Design the fixed inner half of a recirculating ball guide; a channel-shaped table runs round it. Datum: x from the body's front face, y from the centre line, depth from the body's seat.

- Table: legs' inner faces at y ±24, floor bosses 11 deep.
- Balls: 4 mm, centres at y ±23.5, 6 deep; they return at y ±17.
- End covers, two at each end: 8.6 mm long with screw heads; each has a 6.22 mm spigot round the return path and a 1.96 mm peg at y ±9, both 1.5 mm long, and two M2 screws at y ±12, 4.6 apart, that reach 3 mm into the block.
- Room with covers: x −3 to 68.
- Body: M6 screws at x 32.5 and 50.5; 4 mm pins at (14.5, 6) and (54, −6), standing 4 mm out of the seat; a mounting bolt at x 21 needs a 9.5 mm passage.
- Loads: 13 N m pitch; stop bolts strike both ends, 5 deep, with up to 440 N.

We build 3,000 a year.

Ball contact and stop blows both call for hard steel, and there is no paint or plating to rely on, so I use 420 stainless. It is milled from flat bar, hardened to 55 HRC and ground on the seat, pin holes and raceways.

The block is 48 mm long, from x 10 to 58, which leaves room for the covers at both ends. That gives a row of twelve balls a side. It is 46 mm wide, 1 mm clear of each leg, and 10.5 mm thick, 0.5 mm clear of the bosses.

Each raceway is a gothic arch of 2.12 mm radius that touches the ball at 45°, so it carries load both ways. A 1.5 mm slot at its root lets the grinding wheel run out. The flanks fall away by 0.02 mm over the last 4 mm, so each ball takes up its load gradually; about ten of the twelve carry at once.

The 4.3 mm return holes are drilled from both ends, which halves the drilling depth.

CAD program (build123d, mm):

```python
"""Guide block.

x counts from the block's own front end, 10 mm behind the body's front face;
only MOUNT_X, BLOCK_SCREW_XS and PINS count from the body's face, and BLOCK_X is taken off them.
z points up to the body's seat at z = 17.5, so depth is 17.5 - z.
"""

import math
from build123d import *

CONE = 0.3  # length of a 118 degree drill point, in diameters
LEAD = 0.4  # lead-in chamfer
UNDER_Z = 17.5  # seat of the guide block
MOUNT_X = 21
ACCESS_D = 9.5
BLOCK_SCREW_XS = (32.5, 50.5)
BLOCK_SCREW_D = 6
PINS = [(14.5, 6), (54, -6)]
PIN_ROOM = 4.5
PIN_SLIP = 4.02
PIN_PILOT = 3.8
BALL = 4
BALL_Y = 23.5
BALL_Z = 11.5
RACE_R, CONTACT = 0.53 * BALL, 45  # gothic arch: each flank is an arc that touches the ball at this angle
FLANK_Y, FLANK_Z = ((RACE_R - BALL / 2) * f(math.radians(CONTACT)) for f in (math.cos, math.sin))  # ball centre to a flank's centre
EASE, EASE_L = 0.02, 4  # the flanks fall away at both ends, so that each ball takes up its load gently
BLOCK_MOUTH_D = 4.5
RELIEF_W = 1.5
BLOCK_RELIEF = 2.3
TURN_R, RETURN_D = 3.25, 4.3
RETURN_Y = BALL_Y - 2 * TURN_R
BLOCK_X, BLOCK_L, BLOCK_W, BLOCK_Z = 10, 48, 46, 7
PILOT_D = 6.3
PEG_D = 2
PEG_Y = 9
PEG_L = 1.5
COVER_SCREW_Y = 12
COVER_SCREW_PITCH = 4.6
COVER_THREAD, COVER_DRILL = 4, 5.2
BASE = (Align.CENTER, Align.CENTER, Align.MIN)
SIDES = (1, -1)


def tan(degrees):
    return math.tan(math.radians(degrees))


def turned(outline):
    """The half section of a round piece, from (diameter, z) corners."""
    with BuildSketch(Plane.XZ) as section:
        Polygon(*[(d / 2, z) for d, z in outline], align=None)
    return section.sketch


def drilling(d, depth, mouth=LEAD, pilot=None, pilot_depth=None):
    """A hole from z = 0 downward: lead-in, bore, the pilot drill's run-on and its point."""
    pilot, pilot_depth = pilot or d, pilot_depth or depth
    run_on = [(pilot, -depth), (pilot, -pilot_depth)] if pilot != d else []
    with BuildPart() as hole:
        revolve(turned([(0, 0), (d + 2 * mouth, 0), (d, -mouth), (d, -depth), *run_on, (0, -pilot_depth - CONE * pilot)]), Axis.Z)
    return hole.part


def passage(d, length, mouth=LEAD, far_mouth=LEAD):
    """A through hole from z = 0 downward, with its lead-ins."""
    far = [(d, far_mouth - length), (d + 2 * far_mouth, -length)] if far_mouth else [(d, -length)]
    with BuildPart() as hole:
        revolve(turned([(0, 0), (d + 2 * mouth, 0), (d, -mouth), *far, (0, -length)]), Axis.Z)
    return hole.part


def facing(direction, *points):
    """Places on a face that looks in this direction."""
    return [Plane(origin=p, z_dir=direction).location for p in points]


def raceways(way, length, relief, mouth_d, mouth_angle):
    """The cuts for both gothic arches, with reliefs and lead-ins; way is 1 in the table and -1 in the block."""
    with BuildPart() as flank:
        with BuildSketch():
            Polygon((0, 0), (0, RACE_R + EASE), (EASE_L, RACE_R), (length - EASE_L, RACE_R), (length, RACE_R + EASE), (length, 0), align=None)
        revolve(axis=Axis.X, revolution_arc=180)
    with BuildPart() as slot:
        Box(length, 2 * relief, RELIEF_W, align=(Align.MIN, Align.CENTER, Align.CENTER))
    with BuildPart() as mouth:
        Cone(mouth_d / 2, 0, mouth_d / 2 / tan(mouth_angle), align=BASE)
    return [
        *[Pos(0, s * BALL_Y, BALL_Z) * slot.part for s in SIDES],
        *[Pos(0, s * (BALL_Y - way * FLANK_Y), BALL_Z - up * FLANK_Z) * Rot(90 - 90 * up, 0, 0) * flank.part for s in SIDES for up in SIDES],
        *[place * mouth.part for x, inward in ((0, 1), (length, -1)) for place in facing((inward, 0, 0), *[(x, s * BALL_Y, BALL_Z) for s in SIDES])],
    ]


COVER_SCREWS = [(s * COVER_SCREW_Y, BALL_Z + k * COVER_SCREW_PITCH / 2) for s in SIDES for k in SIDES]

height = UNDER_Z - BLOCK_Z
thread, access, races = passage(BLOCK_SCREW_D, height), passage(ACCESS_D, height), raceways(-1, BLOCK_L, BLOCK_RELIEF, BLOCK_MOUTH_D, 45)
pin_hole = drilling(PIN_SLIP, PIN_ROOM, 0.3, PIN_PILOT, PIN_ROOM + 0.5)
cover_thread, peg_hole = drilling(2, COVER_THREAD, 0.1, 1.6, COVER_DRILL), drilling(PEG_D, PEG_L + 0.2, 0.2, PEG_D - 0.2, PEG_L + 0.7)
way_back, pilot = passage(RETURN_D, BLOCK_L / 2, far_mouth=0), passage(PILOT_D, PEG_L + 0.1, 0.2, 0)
with BuildPart() as block:
    with BuildSketch(Plane.YZ):
        with Locations((0, BLOCK_Z)):
            Rectangle(BLOCK_W, height, align=(Align.CENTER, Align.MIN))
    extrude(amount=BLOCK_L)
    for cut in races:
        add(cut, mode=Mode.SUBTRACT)
    with Locations([(x - BLOCK_X, 0, UNDER_Z) for x in BLOCK_SCREW_XS]):
        add(thread, mode=Mode.SUBTRACT)
    with Locations((MOUNT_X - BLOCK_X, 0, UNDER_Z)):
        add(access, mode=Mode.SUBTRACT)
    with Locations([(x - BLOCK_X, y, UNDER_Z) for x, y in PINS]):
        add(pin_hole, mode=Mode.SUBTRACT)
    for x, way in ((0, -1), (BLOCK_L, 1)):
        with Locations(facing((way, 0, 0), *[(x, s * RETURN_Y, BALL_Z) for s in SIDES])):
            add([way_back, pilot], mode=Mode.SUBTRACT)
        with Locations(facing((way, 0, 0), *[(x, s * PEG_Y, BALL_Z) for s in SIDES])):
            add(peg_hole, mode=Mode.SUBTRACT)
        with Locations(facing((way, 0, 0), *[(x, y, z) for y, z in COVER_SCREWS])):
            add(cover_thread, mode=Mode.SUBTRACT)

result = block.part
```
